A motor's cast-iron end shield has two large threaded water ports. Each needs a fitting that takes a standard hose coupling. Measure from the shield's flat seat, outward positive, in mm.

- Port: M36 x 1.5, thread 11 deep, hole floor at -15
- Water enters the floor through an 8 mm hole, centred 15 off the port's axis; it must not be covered.
- Seat: flat to 24 from the axis
- Coupling: G1/4 male stud 10 long, sealed by a copper ring 18 across and 1.5 thick
- Water with inhibitor, 8 l/min, 40 °C, 3 bar
- Couplings are changed in service, so the fitting must resist turning and its thread must wear well.
- Splashing coolant outside
- 4,000 a year

The feed hole is off centre, so the stud must not reach the floor. It is 10 mm long and leaves 5 mm of open height below it. A 28 mm chamber in its end widens the way from the 11.8 mm bore towards the hole. In that bore 8 l/min runs at about 1.2 m/s.

A relief behind the thread lets the 46 mm shoulder seat fully on the iron. The seal is an O-ring in the shoulder, in a groove 1.5 mm deep for a 2 mm cord, so metal contact sets the squeeze. The outer face is flat for the copper ring, and the G1/4 thread is 12 mm deep.

Two 4 mm holes take a pin spanner, which tightens the adapter and holds it while a coupling is changed. The body can then stay round and be turned from bar. Free-cutting brass suits the threads and the water; nickel plating protects the outside.

The model, in build123d:

```python
"""Coolant adapter. G1/4 port on an M36 x 1.5 stud, whose chamber reaches the shield's feed hole; from its shoulder."""

import math
from build123d import *

LEAD_IN = 1  # chamfer on seats and spigots
G14_D = 13.157
G14_DRILL = 11.8
PORT_D = 36
ADAPTER_D, ADAPTER_L, ADAPTER_STUD_L = 46, 22, 10
ADAPTER_CHAMBER_D, ADAPTER_CHAMBER_L, ADAPTER_THREAD_L = 28, 6, 12
ADAPTER_RELIEF_D, ADAPTER_RELIEF_W = 33.6, 3.15
ADAPTER_PIN_R, ADAPTER_PIN_D, ADAPTER_PIN_DEPTH = 17, 4, 5  # for a pin spanner
PORT_GROOVE_ID, PORT_GROOVE_OD, PORT_GROOVE_DEPTH = 37.5, 43.5, 1.5
DOWN = (Align.CENTER, Align.CENTER, Align.MAX)


def polar(r, degrees):
    return r * math.cos(math.radians(degrees)), r * math.sin(math.radians(degrees))


def around(r, angles, z=0, from_below=False):
    """Places on a circle about z; from below, their z points down."""
    return [Location((*polar(r, a), z), (180 * from_below, 0, 0)) for a in angles]


def outline(points, plane=Plane.XY):
    """A face from corners (x, y) or (x, y, corner radius)."""
    with BuildSketch() as sketch:
        Polygon(*[p[:2] for p in points], align=None)
        for x, y, radius in (p for p in points if len(p) == 3):
            fillet(sketch.vertices().sort_by_distance((x, y, 0))[0], radius)
    return plane * sketch.sketch


def turned(points):
    """The half section (radius, z) of a round piece."""
    return outline(points, Plane.XZ)


def hole(d, depth):
    Cylinder(d / 2, depth, align=DOWN, mode=Mode.SUBTRACT)


section = turned([
    (G14_D / 2, ADAPTER_L), (ADAPTER_D / 2 - LEAD_IN, ADAPTER_L), (ADAPTER_D / 2, ADAPTER_L - LEAD_IN), (ADAPTER_D / 2, 0),
    (ADAPTER_RELIEF_D / 2, 0), (ADAPTER_RELIEF_D / 2, -ADAPTER_RELIEF_W), (PORT_D / 2, -ADAPTER_RELIEF_W),
    (PORT_D / 2, -ADAPTER_STUD_L + LEAD_IN), (PORT_D / 2 - LEAD_IN, -ADAPTER_STUD_L),
    (ADAPTER_CHAMBER_D / 2, -ADAPTER_STUD_L), (ADAPTER_CHAMBER_D / 2, ADAPTER_CHAMBER_L - ADAPTER_STUD_L),
    (G14_DRILL / 2, ADAPTER_CHAMBER_L - ADAPTER_STUD_L), (G14_DRILL / 2, ADAPTER_L - ADAPTER_THREAD_L), (G14_D / 2, ADAPTER_L - ADAPTER_THREAD_L),
])
with BuildPart() as adapter:
    revolve(section, Axis.Z)
    with BuildSketch():
        Circle(PORT_GROOVE_OD / 2)
        Circle(PORT_GROOVE_ID / 2, mode=Mode.SUBTRACT)
    extrude(amount=PORT_GROOVE_DEPTH, mode=Mode.SUBTRACT)
    with Locations(*around(ADAPTER_PIN_R, (0, 180), ADAPTER_L)):
        hole(ADAPTER_PIN_D, ADAPTER_PIN_DEPTH)

result = adapter.part
```
